Design the bar across the top of a welded lifting mast. It ties four rails together and carries the lift screw's thrust bearing. Five a year.

From the bar's middle, the rails' centres are at 100 and 295.5 mm to each side. They are 25 mm wide and 40 mm deep, and end square under the bar. The bearing's housing stands on top at the middle: 72 mm across, with a centring spigot of 19.8 mm, 2 mm deep, and two M6 threads in its underside, 27 mm to each side along the bar. The 16 mm screw hangs down through the bar. Four M5 cap screws, with 8.5 mm heads, go up into the housing from below, 26 mm ahead of and behind the bar's centre line; they must not meet the bar. The screw pulls down with up to 2,200 N and pushes up with up to 500 N.

It joins a welded aluminium mast, so it is 6061-T6 box tube, 40 x 25 x 2, sawn to 616 mm and drilled in a jig. Forty millimetres matches the rails' depth and leaves the M5 heads 1.75 mm clear. The ends finish flush with the outer rails.

A 20 mm hole through both walls passes the screw, and its upper rim centres the housing's spigot. The M6 screws must not crush the hollow tube. Their heads enter through 12 mm holes in the lower wall and clamp only the upper one, through 6.6 mm holes.

The weakest section is at the middle hole. Taken as a beam resting on the inner rails, the bar sees 2,200 x 200 / 4 = 110,000 N mm there, or about 100 MPa. That is far from any weld, where the tube keeps its full strength.

CAD program (FreeCAD, mm):

```python
"""Top bar."""

import FreeCAD as App
import Part
from FreeCAD import Vector

SIDES = (-1, 1)  # left, right
MAST_TUBE = (40, 25, 2)
TUBE_R = 1
CLEAR = {3: 3.4, 4: 4.5, 5: 5.5, 6: 6.6, 8: 9, 10: 11}
ACCESS = 12
SIDE_W = 308  # from the bar's middle to the outer face of the mast
SCREW_CLEAR = 20
THRUST_BOLT_Y = 27


def holes(piece, z, direction, places, d, depth):
    """Holes that go into the piece from a face."""
    return piece.cut([Part.makeCylinder(d / 2, depth, Vector(x, y, z), direction) for x, y in places])


def tube(section, x0, x1):
    """A length of box tube along X."""
    w, h, wall = section
    length = x1 - x0
    outer = Part.makeBox(length, w, h, Vector(x0, -w / 2, -h / 2))
    corners = [e for e in outer.Edges if abs(e.BoundBox.XLength - length) < 0.01]
    outer = outer.makeFillet(TUBE_R, corners)
    inner = Part.makeBox(length, w - 2 * wall, h - 2 * wall, Vector(x0, -w / 2 + wall, -h / 2 + wall))
    return outer.cut(inner)


def top_holes(piece, section, places, d, through=False):
    depth = section[1] if through else section[2] + 1
    return holes(piece, section[1] / 2, Vector(0, 0, -1), places, d, depth)


def bottom_holes(piece, section, places, d):
    return holes(piece, -section[1] / 2, Vector(0, 0, 1), places, d, section[2] + 1)


p = tube(MAST_TUBE, -SIDE_W, SIDE_W)
p = top_holes(p, MAST_TUBE, [(0, 0)], SCREW_CLEAR, through=True)
p = top_holes(p, MAST_TUBE, [(k * THRUST_BOLT_Y, 0) for k in SIDES], CLEAR[6])
p = bottom_holes(p, MAST_TUBE, [(k * THRUST_BOLT_Y, 0) for k in SIDES], ACCESS)

result = p
Part.show(result)
```
